An underwater robot's electronics slide into its dry hull, 132 mm clear, on a tray between the rear lid and a front disc. We need 20 a year.

Datum: the lid's inner face and the hull axis; places are (across, ahead), with port positive. The disc's rear face is at 322. Lid screws, M3: ±40 and ±51 across, 18 above the axis. Disc screws, M3: ±17, 20 above. A converter 58 wide stands 12.7 off the lid at axis height.

On top, raised 6.6: input board, holes 78 x 36 about (0, 70); modem, 48 x 28 about (0, 118); computer, 49 x 58 about (0, 230). Flat on top: a converter, M3 at (43, 154.5) and (43, 203.5).

Below, raised 6.6: main board, holes (±47, ±55), (12, -40), (-34, 8) about (0, 202). Flat below: three motor drivers at -30, 0 and 30 across, M3 at 53.5 and 102.5 ahead.

Cables cross at (0, 36), (-42, 120) and (0, 290), through 13 mm grommets.

One folded sheet can do all of this: a deck at the hull's axis, where the bore is widest, with tabs turned up to meet lid and disc. I use 5052-H32, which folds without cracking, 3.42 mm thick, so that M3 threads cut straight into it have nearly seven turns.

The deck is 116 mm wide and leaves about 8 mm to the bore on each side. Its rear end is a fork with a gap of 66 mm, 4 mm clear of the converter each side. The gap runs 20 mm forward from the lid, past the converter's face. Each prong ends in a tab 25 mm wide with two lid screws, so the tray is held at four points and can't twist on the lid.

The front tab is 56 mm wide and 30 high, and takes both disc screws. All tabs fold upward.

Raised boards stand on self-clinching standoffs in holes of 4.2 mm, which leave the other face free. The drivers and the small converter screw into tapped holes. Cable holes are 16 mm, to take the grommets' waists.

CAD program (FreeCAD, mm):

```python
"""Tray. The deck's upper face is Y = 0; one tab stands up at the front, and two at the rear. X runs to port and Z ahead; the lid's inner face is Z = -342."""

import math

import FreeCAD as App
import Part
from FreeCAD import Vector

PLATE = 3.42
BEND_R = 4.5
CLEAR = {2: 2.4, 2.5: 2.9, 3: 3.4, 4: 4.5, 5: 5.5, 6: 6.6, 10: 10.2}  # clearance holes by screw size
STANDOFF_HOLE = 4.2
HULL_REAR = -345
LID_PILOT = 3
LID_INSIDE = HULL_REAR + LID_PILOT
TRAY_WIDTH, TRAY_TAB, TRAY_TAB_HEIGHT, TRAY_TAPER, TRAY_FRONT = 116, 56, 30, 22, -20
FORK_GAP, FORK_END, FORK_HEIGHT = 66, -322, 26  # the tray's rear end stands astride the converter
TAB_HOLES = [(-17, 20), (17, 20)]
FORK_HOLES = [(way * x, 18) for way in (-1, 1) for x in (40, 51)]
TRAY_WAYS = [(0, -306), (-42, -222), (0, -52)]
TRAY_WAY_D = 16
BOARD_Z = -140
BOARD_HOLES = [(-47, -55), (47, -55), (-47, 55), (47, 55), (12, -40), (-34, 8)]
DRIVER_PITCH = 49
DRIVER_X = (-30, 0, 30)
DRIVER_Z = -264
LOGIC_AT = (43, -163)
INPUT_PITCH = (78, 36)
INPUT_Z = -272
MODEM_PITCH = (48, 28)
MODEM_Z = -224
COMPUTER_PITCH = (49, 58)
COMPUTER_Z = -112


def grid(pitch, at=(0, 0)):
    return [(at[0] + i * pitch[0] / 2, at[1] + j * pitch[1] / 2) for i in (-1, 1) for j in (-1, 1)]


def bent_tab(face, way, height, x, width):
    """A tab bent up from the deck's edge, with its outer face at Z = face; way is 1 at the front and -1 at the rear."""
    outer = BEND_R + PLATE

    def point(depth, y):
        return Vector(x, y, face - way * depth)

    def bend(radius):
        half = radius * math.sqrt(0.5)
        return Part.Arc(point(outer, BEND_R - radius), point(outer - half, BEND_R - half), point(outer - radius, BEND_R)).toShape()

    upright = Part.makePolygon([point(0, BEND_R), point(0, height), point(PLATE, height), point(PLATE, BEND_R)])
    end = Part.makeLine(point(outer, 0), point(outer, -PLATE))
    section = Part.Wire([bend(outer), *upright.Edges, bend(BEND_R), end])
    return Part.Face(section).extrude(Vector(width, 0, 0))


BOARD_POSTS, MODEM_POSTS, COMPUTER_POSTS = [(x, BOARD_Z + y) for x, y in BOARD_HOLES], grid(MODEM_PITCH, (0, MODEM_Z)), grid(COMPUTER_PITCH, (0, COMPUTER_Z))
INPUT_POSTS = grid(INPUT_PITCH, (0, INPUT_Z))
DRIVER_SCREWS = [(x, DRIVER_Z + way * DRIVER_PITCH / 2) for x in DRIVER_X for way in (1, -1)]
LOGIC_SCREWS = [(LOGIC_AT[0], LOGIC_AT[1] + way * DRIVER_PITCH / 2) for way in (1, -1)]
DECK_REAR, DECK_FRONT = LID_INSIDE + PLATE + BEND_R, TRAY_FRONT - PLATE - BEND_R


def deck_outline():
    half = [(FORK_GAP / 2, FORK_END), (FORK_GAP / 2, DECK_REAR), (TRAY_WIDTH / 2, DECK_REAR),
            (TRAY_WIDTH / 2, DECK_FRONT - 9 - TRAY_TAPER), (TRAY_TAB / 2, DECK_FRONT - 9), (TRAY_TAB / 2, DECK_FRONT)]
    points = [Vector(x, 0, z) for x, z in half + [(-x, z) for x, z in half[::-1]]]
    return Part.Face(Part.makePolygon(points + points[:1]))


deck = deck_outline().extrude(Vector(0, -PLATE, 0))
fork_corners = [e for e in deck.Edges if abs(e.CenterOfMass.z - FORK_END) < 0.01 and abs(e.Length - PLATE) < 0.01]
deck = deck.makeFillet(4, fork_corners)

fork_width = (TRAY_WIDTH - FORK_GAP) / 2
tabs = [bent_tab(TRAY_FRONT, 1, TRAY_TAB_HEIGHT, -TRAY_TAB / 2, TRAY_TAB)]
for x in (-TRAY_WIDTH / 2, FORK_GAP / 2):
    tabs.append(bent_tab(LID_INSIDE, -1, FORK_HEIGHT, x, fork_width))
piece = deck.multiFuse(tabs).removeSplitter()

holes = [Part.makeCylinder(CLEAR[3] / 2, -LID_INSIDE, Vector(x, y, LID_INSIDE)) for x, y in TAB_HOLES + FORK_HOLES]
for places, d in ((TRAY_WAYS, TRAY_WAY_D), (BOARD_POSTS + INPUT_POSTS + MODEM_POSTS + COMPUTER_POSTS, STANDOFF_HOLE), (DRIVER_SCREWS + LOGIC_SCREWS, 3)):
    for x, z in places:
        holes.append(Part.makeCylinder(d / 2, PLATE, Vector(x, 0, z), Vector(0, -1, 0)))

result = piece.cut(holes).removeSplitter()
Part.show(result)
```
